The frame of a fan-cooled 0.25 kW motor holds the stator and joins two end shields. Measure z along the shaft from the motor's mounting face. The stator core, 110.09 mm across, lies from z = 58 to 118 and must not turn or slide at 5 Nm, hot or cold. Shields with 109.96 mm spigots, 4 mm long, seat at z = 30 and z = 144, each with four 5.5 mm holes on a 126 mm circle, one at the top. The terminal box sits 69 mm above the axis, centred on z = 69, with a 66 mm square gasket, four M4 screws on 57 x 57 mm and an M4 earth screw at z = 55, 22 mm to the side of the axis, on the rating plate's side. Six leads rise to it at z = 52.5. A rating plate needs two M3 threads 61 mm apart. A cowl, 137.5 mm inside, blows air forward from z = 138. About 120 W must go into 40 °C air. Output: 10,000 a year.

Heat and shape both point to die-cast A380: it conducts well, and the fins come free with the casting. They stand parallel in four groups, one to each side, so each group can be drawn by its own slide. They reach 66.5 mm from the axis, inside the cowl's air stream.

The shell is 3.5 mm thick over a 110.00 mm bore. The core is shrunk in by 0.09 mm against a shoulder at z = 58. Aluminium outgrows steel when hot and gives back most of that, so a 3 mm hole in the frame takes a pin into the core.

Each end has four lugs, with cheeks that hold the nuts by their flats. The front lug under the terminal box has a blind M5 thread instead, which keeps the box closed to the outside. A hollow neck carries the box, with a rounded 9 x 32 mm window for the leads. There are also eight tapped foot pads.

The part in CadQuery (millimetres):

```python
"""Motor frame."""

import math
import cadquery as cq

STOCK = 0.5  # on the machined faces of die castings
DRAFT = 1.5
PITCH, CLEAR = {3: 0.5, 4: 0.7, 5: 0.8, 6: 1, 8: 1.25}, {3: 3.4, 4: 4.5, 5: 5.5, 6: 6.6, 8: 9}  # metric threads and their clearance holes
FRAME_FROM, FRAME_TO, FRAME_R, FIN_R, LUG_LONG, LUG_CIRCLE = 30, 144, 58.5, 66.5, 8.5, 126
FINS_ACROSS, FINS_UP = (13, 26, 39), (10.5, 21, 31.5, 42)
FOOT_FACE, FOOT_Y, FOOT_Z, FOOT_PAD = 55, 41, (66, 114), (19, 17)
PLATE_Z = 89
PLATE_HOLES = 61
PLATE_SEAT = 67
NECK_Z, NECK_SIDE, NECK_TOP, NECK_SCREWS = 69, 66, 69, 57
STATOR_D = 110
CORE_FROM = 58
EARTH_AT = (-14, -22)
LEAD_WINDOW, WINDOW_ROUND = (-16.5, 9, 32), 1.5  # in the frame: x, long, wide; its edge in the bore is deburred


def turned(*profile):
    """A closed (r, z) profile revolved about z."""
    return cq.Workplane("XZ").polyline(profile).close().revolve(360, (0, 0, 0), (0, 1, 0))


def rod(*profile):
    """All between the axis and an open (r, z) profile."""
    return turned((0, profile[0][1]), *profile, (0, profile[-1][1]))


def pin(d, long, draft=DRAFT):
    """A drafted boss or core pin, d across at z = 0 and thinner toward z = long."""
    return rod((d / 2, 0), (d / 2 - abs(long) * math.tan(math.radians(draft)), long))


def drafted(long, wide, depth, draft, r=0):
    """A drafted block, long by wide at z = 0 and smaller toward z = depth, with corners of radius r."""
    sections = []
    for z in (0, depth):
        inset = abs(z) * math.tan(math.radians(draft))
        section = cq.Sketch().rect(long - 2 * inset, wide - 2 * inset)
        if r:
            section = section.vertices().fillet(r - inset).reset()
        sections.append(section.moved(cq.Location((0, 0, z))))
    return cq.Workplane("XY").placeSketch(*sections).loft()


def tapped(d, depth):
    """A blind metric thread along -z, with the rest of its drilled hole."""
    r, end = (d - PITCH[d]) / 2, depth + 1.6 * PITCH[d]
    return turned((0, 0), (d / 2, 0), (d / 2, -depth), (r, -depth), (r, -end), (0, -end - 0.36 * r))


def at(z):
    return cq.Location((0, 0, z))


def placed(part, places):
    """A copy of the part at each place."""
    return cq.Workplane("XY").newObject([part.val().moved(place) for place in places])


FLIP = cq.Location((0, 0, 0), (1, 0, 0), 180)
LUG_HOLES = [cq.Location((0, 0, 0), (0, 0, 1), angle) * cq.Location((LUG_CIRCLE / 2, 0, 0)) for angle in (0, 90, 180, 270)]
NUT_PLACES = [at(z) * hole * turn for z, turn in ((FRAME_FROM + LUG_LONG + 1, cq.Location()), (FRAME_TO - LUG_LONG, FLIP)) for hole in LUG_HOLES]
BLIND_LUG = NUT_PLACES.pop(1)  # under the terminal box: a blind thread keeps the box shut
NECK = cq.Location(cq.Plane((0, NECK_TOP, NECK_Z), (0, 0, 1), (0, 1, 0)))  # x toward the fan, y across, z up
NECK_HOLES = [cq.Location((x * NECK_SCREWS / 2, y * NECK_SCREWS / 2, 0)) for x in (-1, 1) for y in (-1, 1)]
EARTH = cq.Location((*EARTH_AT, 0))
PIN_AT = 20
PIN_D = 3
STATOR_PIN = cq.Location((0, FRAME_R, CORE_FROM + PIN_AT), (1, 0, 0), -90)
FOOT_HOLES = [cq.Location(cq.Plane((s * FOOT_FACE, y, z), (0, 0, 1), (s, 0, 0))) for s in (1, -1) for y in (FOOT_Y, -FOOT_Y) for z in FOOT_Z]
PLATE = cq.Location(cq.Plane((-PLATE_SEAT, 0, PLATE_Z), (0, 0, 1), (-1, 0, 0)))
PLATE_SCREWS = [PLATE * cq.Location((s * PLATE_HOLES / 2, 0, 0)) for s in (-1, 1)]


def lugs(z, long, wide=11):
    """Four bolt lugs."""
    root = (
        cq.Workplane("XY")
        .polyline([(0, -wide / 2), (0, wide / 2), (-8, wide / 2 + 1), (-8, -wide / 2 - 1)])
        .close()
        .extrude(long)
    )
    lug = cq.Workplane("XY").circle(wide / 2).extrude(long).union(root)
    return placed(lug, [at(z) * hole for hole in LUG_HOLES])


SPIGOT_SEAT_CUT = [(STATOR_D / 2 + 1, FRAME_FROM), (STATOR_D / 2, FRAME_FROM + 1), (STATOR_D / 2, FRAME_FROM + 5), (53, FRAME_FROM + 5)]
STATOR_SEAT_CUT = [(53, CORE_FROM), (STATOR_D / 2, CORE_FROM), (STATOR_D / 2, FRAME_TO - 1), (STATOR_D / 2 + 1, FRAME_TO)]
BORE_WAIST = 75


def frame_bore():
    """As cast: two cores that meet at the waist."""
    wide = STATOR_D / 2 - 0.3
    return rod((wide - 0.3, FRAME_FROM - STOCK), (wide - 1.2, BORE_WAIST), (wide, FRAME_TO + STOCK))


def neck_outline(inset):
    """The hollow of the neck around its four screw bosses, as a wire."""
    side, r = NECK_SIDE / 2 - 3 - inset, 3 + inset
    near, far = NECK_SCREWS / 2 - 0.5, NECK_SCREWS / 2 + 0.5  # centres of the bosses' rounded corners
    lean = math.asin((side - far) / r)
    middle, end = [(near - r * math.cos(a), far + r * math.sin(a)) for a in (lean / 2, lean)]
    inner = near - r * math.sqrt(0.5)
    corner = [
        end[::-1], middle[::-1], (far, near - r),
        (near, near - r), (inner, inner), (near - r, near),
        (near - r, far), middle, end,
    ]
    outline = cq.Workplane("XY").moveTo(*corner[0])
    for turn in range(4):
        if turn:
            corner = [(-y, x) for x, y in corner]
            outline = outline.lineTo(*corner[0])
        outline = (
            outline.threePointArc(corner[1], corner[2])
            .lineTo(*corner[3])
            .threePointArc(corner[4], corner[5])
            .lineTo(*corner[6])
            .threePointArc(corner[7], corner[8])
        )
    return outline.close().val()


def neck_hollow(depth=20, draft=2):
    """The drafted core of the neck, from z = 0 down."""
    inset = depth * math.tan(math.radians(draft))
    core = cq.Solid.makeLoft([neck_outline(0), neck_outline(inset).moved(at(-depth))])
    # boss of the earth terminal, milled bare
    return cq.Workplane(obj=core).cut(placed(pin(8.5, -depth, -draft), [EARTH]))


def frame_fins():
    first, last = FRAME_FROM - STOCK, FRAME_TO + STOCK
    fin = cq.Workplane("XY").polyline([(35, -1.9), (70, -0.7), (70, 0.7), (35, 1.9)]).close().extrude(last - first)
    places = [
        cq.Location((0, 0, first), (0, 0, 1), angle) * cq.Location((0, y, 0))
        for angle, rows in ((0, FINS_ACROSS), (90, FINS_UP), (180, FINS_ACROSS), (270, FINS_UP))
        for y in (0, *rows, *[-row for row in rows])
    ]
    # turned so that the seam of the cylinder lies between the fins
    envelope = (
        cq.Workplane("XY", origin=(0, 0, first))
        .transformed(rotate=(0, 0, 45))
        .circle(FIN_R)
        .extrude(last - first)
    )
    fins = (
        placed(fin, places)
        .combine()
        .intersect(envelope)
        .edges("|Z")
        .filter(lambda edge: math.hypot(edge.Center().x, edge.Center().y) > FIN_R - 0.1)
        .fillet(0.6)
    )
    fins = fins.intersect(
        rod((FRAME_R - 1, 36), (FIN_R - 2, 39), (FIN_R + 0.4, 52), (FIN_R + 0.4, 126), (FIN_R - 2, 138), (FRAME_R - 1, 142.5))
    )
    # the fin gives way to the nut and the bolt's tip
    gaps = [at(z) * hole * cq.Location((5.9, 0, 0)) for z in (44, 130) for hole in LUG_HOLES]
    return fins.cut(placed(cq.Workplane("XY").box(22, 6, 20), gaps))


def frame_casting():
    first, last = FRAME_FROM - STOCK, FRAME_TO + STOCK
    barrel = rod((FRAME_R, first), (FRAME_R, last))
    neck_face = NECK * at(STOCK)

    frame = (
        barrel.union(frame_fins())
        .union(placed(drafted(*FOOT_PAD, FINS_UP[-1] - FOOT_FACE, -DRAFT, 1), FOOT_HOLES))
        .union(placed(pin(7, -10, -3), PLATE_SCREWS))
        .union(placed(drafted(NECK_SIDE, NECK_SIDE, -24, -1, 5), [neck_face]))
    )
    frame = frame.cut(placed(neck_hollow(), [neck_face]).cut(barrel))

    frame = frame.union(lugs(first, LUG_LONG + STOCK + 1)).union(lugs(FRAME_TO - LUG_LONG, LUG_LONG + STOCK))
    outward = cq.Location((-6, 0, 1.5), (0, 1, 0), 90)
    frame = frame.union(placed(drafted(7.5, 13.6, 9.5, DRAFT), [place * outward for place in [*NUT_PLACES, BLIND_LUG]]))
    # cheeks hold the nuts by their flats
    slot = cq.Workplane("XY").box(20, 8.3, 6, centered=(True, True, False)).translate((5, 0, 0))
    frame = frame.cut(placed(slot, NUT_PLACES)).cut(frame_bore())

    window = drafted(*LEAD_WINDOW[1:], -15, 2, 3)
    frame = (
        frame.cut(placed(window, [NECK * cq.Location((LEAD_WINDOW[0], 0, -8))]))
        .edges(cq.selectors.BoxSelector((-17, 55.5, 47), (17, 60, 58), boundingbox=True))
        .fillet(WINDOW_ROUND)
    )

    return (
        frame.cut(placed(pin(4.4, -12), FOOT_HOLES))
        .cut(placed(pin(3, -10), [neck_face * EARTH]))
        .cut(placed(pin(3.8, LUG_LONG - 1), [end * hole for end in (at(first), at(last) * FLIP) for hole in LUG_HOLES]))
    )


frame = frame_casting().intersect(turned((100, FRAME_FROM), *SPIGOT_SEAT_CUT, *STATOR_SEAT_CUT, (100, FRAME_TO)))
frame = frame.cut(cq.Workplane("XY").box(200, 20, 400).translate((0, NECK_TOP + 10, 0)))
frame = (
    frame.cut(placed(cq.Workplane("XY").circle(CLEAR[5] / 2).extrude(-LUG_LONG - 1), NUT_PLACES))
    .cut(placed(tapped(5, 9.5), [at(FRAME_FROM) * LUG_HOLES[1] * FLIP]))
    .cut(placed(tapped(6, 10), FOOT_HOLES))
    .cut(placed(tapped(3, 6.5), PLATE_SCREWS))
    .cut(placed(tapped(4, 10), [NECK * hole for hole in [*NECK_HOLES, EARTH]]))
    .cut(placed(cq.Workplane("XY").circle(PIN_D / 2).extrude(-5), [STATOR_PIN]))
)

result = frame
```
